- Covers a small motor and a sensor on the back of a moving carriage plate, against dust and fingers.
- Datum: the plate's back face at half height, over the lift rail; y to the back.
- The plate is 8 mm thick, ends at x = -90 and reaches z = ±63. It has M3 threads in its top and bottom edges at x = -48 and -30, in mid-thickness.
- Motor: 42 mm square, 38 mm deep, centred at x = -55, z = -8.
- Sensor: M6, at x = -29, z = 22. With its lead it reaches y = 29.
- A spacer block on the plate begins at x = -19. Behind it the lift's bearing blocks begin at x = -17, over nearly the whole height of the plate, and the mast at x = -15, from y = 36. Leads come in from that side.
- The carriage runs past a latch on the mast, whose nearest point is at y = 41.9.
- In full view of the customer. 300 a year.

Depth decides this piece. The motor ends at y = 38 and the latch starts at 41.9. A 1 mm sheet with its outer face at 41 clears the motor by 2 mm and the latch by 0.9 mm; a moulded wall of 2 mm or more would eat half the inner gap.

I choose 304 stainless, laser-cut and folded on three sides. It looks finished when brushed, so there is no paint to add thickness.

Top, bottom and end wrap the plate's edges, which locate the cover. Four M3 screws go into those edges, leaving the back plain. The side towards the rail is open for the leads and stops at x = -21, 2 mm short of the spacer. The bearing blocks stand 4 mm from its edge and the mast 6 mm, too close for a finger.

The part in CadQuery (millimetres):

```python
"""Gap motor cover."""

import cadquery as cq

CLEAR = {3: 3.4, 4: 4.5, 5: 5.5, 6: 6.6, 8: 9, 12: 12.3, 16: 16.3, 20: 20.3}
PLATE_X = (-90, 147)
PLATE_Z = 63
PLATE_T = 8
CASE_T = 1
MOTOR_CASE = (-21, 41)
CASE_SCREWS = (-48, -30, 112, 136)


def both(size):
    return -size, size


def block(x, y, z):
    size = [b - a for a, b in (x, y, z)]
    return cq.Workplane("XY", origin=(x[0], y[0], z[0])).box(*size, centered=False)


closed = PLATE_X[0]
screws = CASE_SCREWS[:2]

(mouth, depth), t, z = MOTOR_CASE, CASE_T, PLATE_Z + CASE_T
end = closed - t

# Top and long sides, bent with an inside radius of one thickness
channel = (
    block((end + 2 * t, mouth), (-PLATE_T, depth), both(z))
    .edges("|X and >Y").fillet(2 * t)
    .cut(
        block((end + 2 * t, mouth), (-PLATE_T, depth - t), both(z - t))
        .edges("|X and >Y").fillet(t)
    )
)

# Top and closed end
end_fold = (
    block((end, mouth), (-PLATE_T, depth), both(z - 3 * t))
    .edges("|Z and <X and >Y").fillet(2 * t)
    .cut(
        block((closed, mouth), (-PLATE_T, depth - t), both(z - 3 * t))
        .edges("|Z and <X and >Y").fillet(t)
    )
)

end_plate = block((end, closed), (-PLATE_T, depth - 3 * t), both(z))

screw_holes = (
    cq.Workplane("XY")
    .pushPoints([(x, -PLATE_T / 2) for x in screws])
    .circle(CLEAR[3] / 2)
    .extrude(z, both=True)
)

result = channel.union(end_fold).union(end_plate).cut(screw_holes)
```
